- The shaft on which a wheel-carrying arm of a warehouse vehicle rocks, 4° each way. It stays fixed in the arm.
- Datum: the middle of the arm's thickness, on the pivot axis.
- Arm: steel plate 12 mm thick, with a finished 25 mm bore.
- Two 6004 bearings, bore 20 and width 12, begin 9 mm either side of the datum. Their housings' faces lie at the same 9 mm.
- Load: 3.4 kN across the shaft, shared unevenly, with up to 2.3 kN on one bearing.
- The pin must not creep sideways in the arm, nor be pressed in too far.
- Needed: 400 a year, for dry indoor use.

The bearings fix both ends, so the work lies in holding the pin in a plate only 12 mm thick. I press it in: the middle is 25.04 mm in a 25 mm bore. A collar of 32 mm, 2 thick, stops against the arm and sets the depth. It leaves 1 mm to the bearing housing.

The journals are 20.01 mm, a light press for the inner rings, and 12 long, as wide as the bearings. The pin is 42 mm long in all. Each ring bears on the shoulder where the diameter steps up to 25.

The weakest section is the journal's root, 6 mm from the bearing's middle. There 2.3 kN gives 14 N m, or 18 MPa, far below what 42CrMo4 bears.

It is turned from bar, with the second journal cut in a collet that grips the first. The ends are chamfered to lead into the bearings.

The part in CadQuery (millimetres):

```python
"""Pivot pin."""

import cadquery as cq

ARM_T = 12
PIN_D = 25
PIN_TIGHT = 0.04
PIN_COLLAR_D = 32
PIN_COLLAR_T = 2
PIVOT_BEARING = (20, 42, 12)
SEAT_GAP = 3


def half_section(points):
    """The section of a round piece, from (diameter, z) corners."""
    return cq.Workplane("XZ").polyline([(d / 2, z) for d, z in points]).close()


def pin_section(grip=ARM_T):
    bore, _, wide = PIVOT_BEARING
    arm, off = grip / 2, grip / 2 + SEAT_GAP
    end, d = off + wide, PIN_D + PIN_TIGHT
    journal = bore + 0.01  # k5
    return [(0, end), (journal - 1, end), (journal, end - 0.5), (journal, off), (d - 1, off), (d, off - 1), (d, -arm),
            (PIN_COLLAR_D, -arm), (PIN_COLLAR_D, -arm - PIN_COLLAR_T), (PIN_D, -arm - PIN_COLLAR_T), (PIN_D, -off),
            (journal, -off), (journal, 0.5 - end), (journal - 1, -end), (0, -end)]


def turned(section):
    return half_section(section).revolve(360, (0, 0, 0), (0, 1, 0))


def make_pivot_pin():
    return turned(pin_section())


result = make_pivot_pin()
```
